When our exhaust clamp is open, its V-shaped band stops 21° short of −90° on each side. We need a piece that carries the V across this gap.

Datum: the pipe's axis and the middle plane of the V, angles from +X. The band's inner flanks run at 40° to that plane, from radius 44.1 at 6.1 mm either side to a rounded crest at radius 50.5. Your inner face continues them. Near the gap the band steps outward by 0.85 mm, square to the flanks, from −38° on one side and from −157° on the other.

At −54° both band edges are pushed inward by 0.7 mm, as half rounds of 1.75 mm radius, and must hold you. The other band end slides about 19 mm over you as the clamp closes by 6 mm across. Three spring hooks sit on your upper edge at −90° and 16.5° either side. An 8 mm bolt passes outside, its centre at radius 56.5.

Hot, salty, fitted once; 300,000 a year.

The step leaves 0.85 mm, so I take 0.8 mm strip and keep 0.05 mm of play. The inner face then lies flush with the band's V. It is 304 stainless, cold rolled, for the heat and salt, and thin enough to bend to the smaller radius as the clamp closes.

It runs from −119° to −49°. That puts it about 15 mm under the fixed band end and 6 mm under the sliding one, measured at the edges, so the V is already bridged when open. The sliding end has 38° of stepped band ahead of it, more than the 19 mm of travel needs. The crest's outside is at radius 51.3, which leaves 1.2 mm to the bolt.

One notch in each edge, 3.5 mm wide, takes the band's half rounds. Otherwise the section is the same throughout. An arc of 70° lifts freely off a punch, so it is blanked from coil, pressed and tumbled.

The model, in CadQuery:

```python
"""Bridge."""

from math import cos, radians, sin
import cadquery as cq

WALL = 1.5
CREST_R = 52
HALF_WIDTH = 7.25
FLANK = 40  # half angle of the V
BEND_R = 1.5
NOTCH_R = 1
STAKE_AT = -54
STAKE_D = 3.5
BRIDGE_WALL, BRIDGE_PLAY = 0.8, 0.05  # V lies in V and finds its own seat
BRIDGE_FROM, BRIDGE_ARC = -119, 70
SIN, COS = sin(radians(FLANK)), cos(radians(FLANK))
BEND_AT = CREST_R - WALL - BEND_R  # centre of the bend
APEX_R = BEND_AT + BEND_R / SIN  # where the inner flanks would meet
EDGE_Z = HALF_WIDTH - WALL * COS
EDGE_R = APEX_R - EDGE_Z * COS / SIN
STEP = (BRIDGE_WALL + BRIDGE_PLAY) / SIN  # so the bridge's V is flush with the band's


def sheet_section(wall):
    """Bent sheet in section: a line with round corners, thickened to one side."""
    outer_r = BEND_R + wall
    x, z = EDGE_R + wall * SIN, EDGE_Z + wall * COS
    return (
        cq.Workplane("XZ")
        .moveTo(EDGE_R, -EDGE_Z)
        .lineTo(BEND_AT + BEND_R * SIN, -BEND_R * COS)
        .threePointArc((BEND_AT + BEND_R, 0), (BEND_AT + BEND_R * SIN, BEND_R * COS))
        .lineTo(EDGE_R, EDGE_Z)
        .lineTo(x, z)
        .lineTo(BEND_AT + outer_r * SIN, outer_r * COS)
        .threePointArc((BEND_AT + outer_r, 0), (BEND_AT + outer_r * SIN, -outer_r * COS))
        .lineTo(x, -z)
        .close()
    )


bridge = (
    sheet_section(BRIDGE_WALL)
    .revolve(BRIDGE_ARC, (0, 0, 0), (0, 1, 0))
    .rotate((0, 0, 0), (0, 0, 1), BRIDGE_FROM)
)

# a notch in each edge, for the stakes
notch = (
    cq.Workplane("XY")
    .box(2 * (STEP + BRIDGE_PLAY) + STAKE_D * COS, STAKE_D, 2 * HALF_WIDTH)
    .edges("|Z")
    .fillet(NOTCH_R)
    .translate((EDGE_R, 0, 0))
    .rotate((0, 0, 0), (0, 0, 1), STAKE_AT)
)

result = bridge.cut(notch)
```
